A stool's backrest stands on a flat steel bar, 38.1 × 12.7 mm with edges rounded to 1.5 mm, whose foot slides along the floor of a steel channel. We need the piece that holds that foot down and keeps it straight. Two go into each stool, one behind the other, so 40,000 a year.

The channel is 58 mm wide inside, with 3.2 mm radii between floor and walls. The piece stands square across it and must never shift. The bar is painted and must still slide freely when its clamp is slack. When the clamp is tight, the bar is pressed up against the piece. When someone shoves hard against the backrest, the front piece takes up to 5.4 kN upward from the bar.

Stay within 32 mm above the floor, where the seat's shell begins. Dry, indoor use.

A flat plate with a notch, standing across the channel like a small portal, does the job with no bends. It is blanked at one stroke from 3 mm S355 strip, the cheapest way to make 40,000.

The notch is 38.9 mm wide and 13.5 mm high, which leaves 0.8 mm of play in both directions for paint and sliding. Its upper corners have the bar's own 1.5 mm radius. The plate is 57.6 mm wide, so it drops between the walls with 0.2 mm a side and is welded there, and its lower corners are rounded to 3.2 mm to sit in the channel's bends.

At 28 mm high it stays under the limit and leaves 14.5 mm above the notch. Taken as a simple beam over the notch, that strip sees 5,400 × 38.9 / 8 = 26.3 Nm on 107 mm³, or about 245 MPa, below the steel's 355.

CAD program (OpenSCAD, mm):

```openscad
/*
Foot guide, drawn lying flat: y runs up from the channel's floor, z through the plate's thickness. The clamp presses the foot up against both guides. When the sitter leans back, the front one holds the foot's nose down.
*/

$fn = 96;

SHEET = 3.04;
BEND_R = 3.2;
HOUSING_W = 58;
WELD_PLAY = 0.2;
GUIDE_H = 28;
GUIDE_PLAY = 0.8;
BAR_W = 38.1;
BAR_T = 12.7;
BAR_EDGE_R = 1.5;
CORNER_R = 1.5;
eps = 0.01;

module notch() {
    w = BAR_W + GUIDE_PLAY;
    h = BAR_T + GUIDE_PLAY;
    hull() {
        translate([-w / 2, -eps])
            square([w, h - BAR_EDGE_R + eps]);
        for (side = [-1, 1])
            translate([side * (w / 2 - BAR_EDGE_R), h - BAR_EDGE_R])
                circle(r = BAR_EDGE_R);
    }
}

module blank() {
    w = HOUSING_W - 2 * WELD_PLAY;
    hull() {
        translate([-w / 2, BEND_R])
            square([w, GUIDE_H - BEND_R]);
        for (side = [-1, 1])
            translate([side * (w / 2 - BEND_R), BEND_R])
                circle(r = BEND_R);
    }
}

// It stands on the channel's floor, between the walls.
module guide() {
    linear_extrude(SHEET)
        // the top corners and the notch's mouth
        offset(r = CORNER_R)
            offset(delta = -CORNER_R)
                difference() {
                    blank();
                    notch();
                }
}

guide();
```
